Two slings carry a drone's fuel tank, 4 kg when full, beneath a pair of 16 mm rails that lie 88 mm either side of the centre. The tank is 146 mm wide and its floor is 110 mm below the rails' axes; 8 mm sponge pads between tank and sling, of which the one below is 40 mm long and lies in the middle, should be squeezed by about a third. Each sling is centred on a pair of blocks that hold the rails, 10 mm thick along the rail and reaching 13.5 mm below its axis, and must stay within 16 mm of their middle to clear the tank's sump. A hard landing multiplies the weight by nine, petrol may drip on it, and 300 are needed a year.

Nine times 4 kg is about 350 N, so each sling carries 180 N. I cut it from 3 mm 5052 sheet, 26 mm wide, and bend it to a U whose ends curl over the rails. The rails then slide through lengthwise and lock it, without a screw.

The rail blocks stand exactly where the ends must go. A 10.6 mm slot therefore splits each end into two 7.7 mm tines, one on either side of the block, and reaches 16 mm below the rail's axis to clear it. The blocks also keep the sling from wandering along the rails.

Each of the four tines takes 45 N. Over the top of the rail that bends it with at most 45 x 9.5 = 430 N mm, or 37 MPa, far below the sheet's yield of about 190.

It is the floor of the U that needs the 3 mm. Its 180 N comes through the 40 mm pad in the middle, on average 69 mm from the legs: 90 x 69 = 6,200 N mm, which the middle and the corners share. One of them takes at least half, which would be 320 MPa in a section of 26 x 1.5 mm: in such sheet, a hard landing bends the floor for good or sets the tank down on bare metal. The 3 mm sheet keeps the floor to 160 MPa at most. It leaves 4 mm at the tank's sides, where 8 mm pads would be squeezed by half, so I ask the pads' designer to make the side pads 6 mm thick. The model below doesn't include the pads.

Below the tank, the U leaves 5.5 mm, which squeezes the 8 mm sponge by a third and takes up the tank's scatter and swelling. The 6 mm side pads, in their 4 mm, are squeezed by a third too.

The model, in FreeCAD:

```python
"""Tank band. A sling whose forked ends are curled over the rails, on both sides of the hangers."""

import math
import FreeCAD as App
import Part
from FreeCAD import Vector

BRACE_D = 16
TANK = (146, 280, 118)
TANK_TOP = 549
RAIL_X = 88
RAIL_Z = 541
HANGER_T = 10
BAND_W = 26
BAND_T = 3                                     # for the floor, which a hard landing would bend for good in 1.5 mm
BAND_R = 8
BAND_TAIL = 3
BAND_SLOT = (HANGER_T + 0.6, -16)
BAND_GAP = 5.5


def outline(points, r=0):
    """A face through corners (x, y) or (x, y, radius); r is the radius of the others."""
    corners, arcs, ends = [Vector(p[0], p[1], 0) for p in points], [], []
    for k, p in enumerate(points):
        radius, at = p[2] if len(p) > 2 else r, corners[k]
        a = (corners[k - 1] - at).normalize()
        b = (corners[(k + 1) % len(points)] - at).normalize()
        half = math.acos(max(-1, min(1, a.dot(b)))) / 2
        reach = radius / math.tan(half)
        ends.append((at + a * reach, at + b * reach))
        middle = at + (a + b).normalize() * (radius / math.sin(half) - radius)
        arcs.append(Part.Arc(ends[k][0], middle, ends[k][1]).toShape() if radius else None)
    edges = []
    for arc, p, q in zip(arcs, ends, ends[1:] + ends[:1]):
        if arc:
            edges.append(arc)
        if (p[1] - q[0]).Length > 1e-6:
            edges.append(Part.LineSegment(p[1], q[0]).toShape())
    return Part.Face(Part.Wire(edges))


def oblong(xs, ys, r=0):
    return outline([(xs[0], ys[0]), (xs[1], ys[0]), (xs[1], ys[1]), (xs[0], ys[1])], r)


def both(size):
    return (-size / 2, size / 2)


BAND_FLOOR = TANK_TOP - TANK[2] - BAND_GAP - RAIL_Z

r, t = BRACE_D / 2, BAND_T
inner = [(RAIL_X - r - t, BAND_FLOOR, BAND_R), (RAIL_X - r - t, r + t, r + t), (RAIL_X + r + t, r + t, r + t), (RAIL_X + r + t, -BAND_TAIL)]
outer = [(RAIL_X + r, -BAND_TAIL), (RAIL_X + r, r, r), (RAIL_X - r, r, r), (RAIL_X - r, BAND_FLOOR - t, BAND_R + t)]

# profile in XZ, extruded along y
profile = outline([*inner, *outer, *[(-p[0], *p[1:]) for p in reversed(inner + outer)]])
profile = profile.rotated(Vector(0, 0, 0), Vector(1, 0, 0), 90)
band = profile.translated(Vector(0, -BAND_W / 2, 0)).extrude(Vector(0, BAND_W, 0))

# slot in YZ, extruded along x
slot = oblong(both(BAND_SLOT[0]), (BAND_SLOT[1], 2 * BRACE_D), 2)
slot = slot.rotated(Vector(0, 0, 0), Vector(1, 1, 1), 120)
slot = slot.translated(Vector(-2 * RAIL_X, 0, 0)).extrude(Vector(4 * RAIL_X, 0, 0))

result = band.cut(slot).removeSplitter()
Part.show(result)
```
